Two arms carry a sweeper's floating brush roller, one at each end. Only one side has the motor, but I'd like a single part number for all 400 a year.

Everything is measured from the pivot axis. The arm joins a 16 mm cross shaft there, which has a flat facing rearward, 7 from its axis. The roller's bearing housing sits 105 back and 55 down: 38 pilot, three M4 screws on a 48 circle, with 4 mm of screw left for the arm. The motor is 11.2 ahead and 69.6 up: 25 pilot, four M4 on 47, 1.35 kg. It must shift 4 mm along the line to the roller to tension the belt, which pulls up to 113 N.

A fixed 18 mm pin stands 50 back and 13 up. It should end the float at 11° down and 14° up. At the lowest position nothing may hang more than 118 below the pivot.

All the interfaces lie in one plane, so the arm is a flat plate, laser-cut from 4 mm S235. It is zinc-plated only after it is welded to the shaft, because zinc burns off in the weld as harmful fume. The thickness comes from the bearing housing's screws: they thread straight into the arm, and 4 mm gives M4 nearly six turns.

The pivot hole is D-shaped with 0.1 of clearance round the shaft. The flat sets the arms' angle only roughly: its play lets each arm turn about 2.3°, which is nearly 5 mm at the roller. A straight 38 mm bar through both bearing pilot holes must therefore line the arms up while they are welded to the shaft. The pin runs in a curved slot 20 wide, on a 51.7 radius about the pivot. Its ends stop the float, so no separate bracket is needed.

The motor's pilot hole and its four screw holes are slots with 4 mm of travel, all pointing at the roller. The arm on the other side has them too and leaves them empty, which is cheaper than a second part. The outline wraps the three mountings with 14 mm corners. With the roller at its lowest, the bottom corner is about 109 below the pivot.

The part in CadQuery (millimetres):

```python
"""Roller arm, drawn in the sweeper's coordinates: y runs rearward and z up from the floor.

The pivot axis, from which the brief measures, is at y 22, z 135.
"""

import math
import cadquery as cq


def sin(a):
    return math.sin(math.radians(a))


def cos(a):
    return math.cos(math.radians(a))


def polar(radius, angle):
    return radius * cos(angle), radius * sin(angle)


CLEAR = {3: 3.4, 4: 4.5, 5: 5.5, 6: 6.6}  # clearance holes
THICK = 4
ROLLER, ROLLER_PIVOT, ROLLER_STOP, ROLLER_FLOAT = (127, 80), (22, 135), (72, 148), 14  # y, z
BELT_CENTRES, BELT_ANGLE = 170.35, 133
ROLLER_MOTOR = (ROLLER[0] + BELT_CENTRES * cos(BELT_ANGLE), ROLLER[1] + BELT_CENTRES * sin(BELT_ANGLE))
STOP_D = 18
ROLLER_WEAR = 11  # the roller lies on the floor by its own weight, and sinks so many degrees (19 mm) as its tufts wear


def float_slot(point, start, end, width):
    """The way that a point takes about the roller arms' pivot, as a slot."""
    y, z = point[0] - ROLLER_PIVOT[0], point[1] - ROLLER_PIVOT[1]
    run, angle = math.hypot(y, z), math.degrees(math.atan2(z, y))
    a, b = angle + start, angle + end
    middle = (a + b) / 2
    inner, outer, r = run - width / 2, run + width / 2, width / 2
    return (
        cq.Workplane("YZ", origin=(0, *ROLLER_PIVOT))
        .moveTo(*polar(outer, a))
        .threePointArc(polar(outer, middle), polar(outer, b))
        .threePointArc((run * cos(b) - r * sin(b), run * sin(b) + r * cos(b)), polar(inner, b))
        .threePointArc(polar(inner, middle), polar(inner, a))
        .threePointArc((run * cos(a) + r * sin(a), run * sin(a) - r * cos(a)), polar(outer, a))
        .close()
        .extrude(THICK)
    )


CAP_PILOT = 38
CAP_PCD = 48
CAP_HOLES = [polar(CAP_PCD / 2, a) for a in (90, 210, 330)]
CROSS_D = 16
CROSS_FLAT = 7
BLDC_PILOT = 25
BLDC_PCD = 47
BELT_SLACK = 4
BLDC_HOLES = [polar(BLDC_PCD / 2, a) for a in (0, 90, 180, 270)]  # none lies behind a run of the belt

free = math.degrees(1 / math.dist(ROLLER_STOP, ROLLER_PIVOT)) - 0.02

eye_r, eye_flat = CROSS_D / 2 + 0.1, CROSS_FLAT + 0.05
eye_h = math.sqrt(eye_r**2 - eye_flat**2)
eye = (
    cq.Workplane("YZ", origin=(0, *ROLLER_PIVOT))
    .moveTo(eye_flat, eye_h)
    .threePointArc((-eye_r, 0), (eye_flat, -eye_h))
    .close()
    .extrude(THICK)
)

roller_holes = (
    cq.Workplane("YZ", origin=(0, *ROLLER))
    .circle((CAP_PILOT + 0.2) / 2)
    .pushPoints(CAP_HOLES)
    .circle(4 / 2)
    .extrude(THICK)
)

# the motor slides to tension the belt
motor_plane = cq.Plane(origin=(0, *ROLLER_MOTOR), xDir=(0, cos(BELT_ANGLE), sin(BELT_ANGLE)), normal=(1, 0, 0))
motor_slots = (
    cq.Workplane(motor_plane)
    .slot2D(BELT_SLACK + BLDC_PILOT + 0.3, BLDC_PILOT + 0.3)
    .pushPoints(BLDC_HOLES)
    .slot2D(BELT_SLACK + CLEAR[4], CLEAR[4])
    .extrude(THICK)
)

points = [(5, 119), (36, 119), (97, 49), (162, 49), (162, 104), (44, 242), (-24, 242), (-24, 175), (5, 150)]
outline = cq.Sketch().polygon(points + points[:1]).vertices().fillet(14)

arm = (
    cq.Workplane("YZ")
    .placeSketch(outline)
    .extrude(THICK)
    .cut(eye)
    .cut(roller_holes)
    .cut(float_slot(ROLLER_STOP, free - ROLLER_FLOAT, ROLLER_WEAR - free, STOP_D + 2))
    .cut(motor_slots)
)

result = arm
```
